- Purpose: to hold a window pane in a cupboard door, along its top and bottom edges. Two per hutch, so 120 a year.
- The pane lies in a rectangular rebate in the door's back, 337 mm wide and 411 mm high. Measured from the door's back, the rebate is 10 mm deep; its ledge is at least 8 mm wide.
- The pane is 3 mm thick, lies against the ledge and stops 1.5 mm short of the rebate's edges all round.
- Upright strips hold the pane's sides and fit between the top and bottom ones.
- Two brads, 1 x 15 mm, pin each top or bottom strip to the rebate's edge. They are driven from the window side, parallel to the glass.
- The pane stands on two setting blocks 1.5 mm thick and is bedded in clear silicone.
- Nothing may stand proud of the door's back or show through the glass from the front.
- The pane weighs 1 kg and pushes on the strips when it is wiped or the door is shut hard.
- A broken pane must be replaceable without harm to the door.

Behind the 3 mm pane, 7 mm of the rebate's depth is left, so a strip 7 mm thick finishes flush with the door's back. It is also 7 mm wide. That covers 5.5 mm of glass past the 1.5 mm gap, and stops 1 mm short of the ledge's edge, out of sight from the front.

The square section means it can't be fitted the wrong way round. It is 336 mm long, with 0.5 mm of play at each end of the rebate, and runs the full width so that the upright strips can butt against it.

It is planed pine strip, crosscut on the saw. Pine this light takes fine brads without much risk of splitting, and can be prised out when a pane breaks. It has no drilled holes and no mitres, so a replacement is one cut from stock.

The model, in build123d:

```python
"""Level bead left: the strip along the pane's top or bottom edge.

The origin is the middle of the face towards the window; x runs along the strip, +y points to the door's back and +z to the rebate's edge.
"""

from collections import namedtuple
from build123d import *

W = 1520
H = 1800
STILE_W, RAIL_H, FRAME_T = 55, 70, 20
PANEL_T = 12
PLAY = 0.5
POST_T = FRAME_T + PANEL_T  # a front post covers the edges of an end panel and of the frame that is planted on it
LEFT = POST_T
PANTRY = 478
NICHE = 1098
RIGHT = W - POST_T
FLOOR = RAIL_H
MIDDLE = 1252
CEILING = 1600
HEAD = H - RAIL_H
WIDE = RIGHT - PANTRY
BAY = (WIDE - 2 * STILE_W) / 3
BAYS = [PANTRY + n * (BAY + STILE_W) for n in range(3)]
SMALL_BAY = (NICHE - PANTRY - STILE_W) / 2
OVERLAY = 15
END_OVERLAY = 10
PANTRY_TOP, BASE_DOOR_H = 1216, 600
TALL_HINGE, BASE_HINGE, HIGH_HINGE, PULL_BELOW, PULL_ABOVE = 150, 115, 85, 95, 105  # from a door's upper or lower edge
SMALL_HINGE = 42
SWING_FREE, SWING_TO_DOOR, SWING_TO_PULL = 172, 124, 123  # until a door meets its own hinge, the next door, the next door's pull
GLASS_REBATE = 8
BEAD = 7
Window = namedtuple("Window", "sill spring top chord")
ARCH_LEFT, ARCH_RIGHT, ARCH_SMALL = Window(50, 340, 445, 240), Window(50, 340, 445, 225), Window(28, 80, 130, None)
WINDOW_MARGIN = 50
Door = namedtuple("Door", "name piece x hand z w h hinges pull hung_on shuts_on swing window", defaults=[None])
LOW_Z, HIGH_Z, SMALL_Z = FLOOR - END_OVERLAY, MIDDLE - END_OVERLAY, CEILING - END_OVERLAY
TALL_H, HIGH_H, SMALL_H = PANTRY_TOP - LOW_Z, HEAD + END_OVERLAY - HIGH_Z, HEAD + END_OVERLAY - SMALL_Z
LEFT_W, RIGHT_W = PANTRY - STILE_W - LEFT + 2 * OVERLAY, RIGHT - NICHE - STILE_W + 2 * OVERLAY
BASE_W, SMALL_W = BAY + 2 * OVERLAY, SMALL_BAY + 2 * OVERLAY
TALL = (LOW_Z, LEFT_W, TALL_H, (TALL_HINGE, TALL_H / 2, TALL_H - TALL_HINGE), TALL_H - PULL_BELOW)
BASE = (LOW_Z, BASE_W, BASE_DOOR_H, (BASE_HINGE, BASE_DOOR_H - BASE_HINGE), BASE_DOOR_H - PULL_BELOW)
SMALL = (SMALL_Z, SMALL_W, SMALL_H, (SMALL_HINGE, SMALL_H - SMALL_HINGE), SMALL_H / 2)
HIGH = (HIGH_H, (HIGH_HINGE, HIGH_H - HIGH_HINGE), PULL_ABOVE)
GLAZED_LEFT = [
    PANTRY_DOOR := Door("pantry door", "Pantry door", LEFT - OVERLAY, 1, *TALL, "Front post left-1", "Pantry stile-1", SWING_FREE),
    BASE_LEFT := Door("base door 1", "Base door left", PANTRY - OVERLAY, 1, *BASE, "Pantry stile-1", "Base stile left-1", SWING_TO_DOOR),
    BASE_RIGHT := Door("base door 2", "Base door right", BAYS[1] + BAY + OVERLAY, -1, *BASE, "Base stile right-1", "Base stile left-1", SWING_TO_PULL),
    Door("base door 3", "Base door right", RIGHT + OVERLAY, -1, *BASE, "Front post right-1", "Base stile right-1", SWING_FREE),
    GLAZED_LEFT := Door("glazed door left", "Glazed door left", LEFT - OVERLAY, 1, HIGH_Z, LEFT_W, *HIGH, "Front post left-1", "Pantry stile-1", SWING_FREE, ARCH_LEFT),
    GLAZED_RIGHT := Door("glazed door right", "Glazed door right", RIGHT + OVERLAY, -1, HIGH_Z, RIGHT_W, *HIGH, "Front post right-1", "Niche stile-1", SWING_FREE, ARCH_RIGHT),
    SMALL_LEFT := Door("small door left", "Small door left", PANTRY - OVERLAY, 1, *SMALL, "Pantry stile-1", "Muntin-1", SWING_TO_DOOR, ARCH_SMALL),
    SMALL_RIGHT := Door("small door right", "Small door right", NICHE + OVERLAY, -1, *SMALL, "Niche stile-1", "Muntin-1", SWING_TO_DOOR, ARCH_SMALL)]


def rebate_size(door):
    return door.w - 2 * (WINDOW_MARGIN - GLASS_REBATE), door.window.top - door.window.sill + 2 * GLASS_REBATE


MIN = Align.MIN
MID = Align.CENTER


def block(x, y, z, align):
    with BuildPart() as part:
        Box(x, y, z, align=align)
    return part.part


length = rebate_size(GLAZED_LEFT)[0]

result = block(length - 2 * PLAY, BEAD, BEAD, (MID, MID, MIN))
```
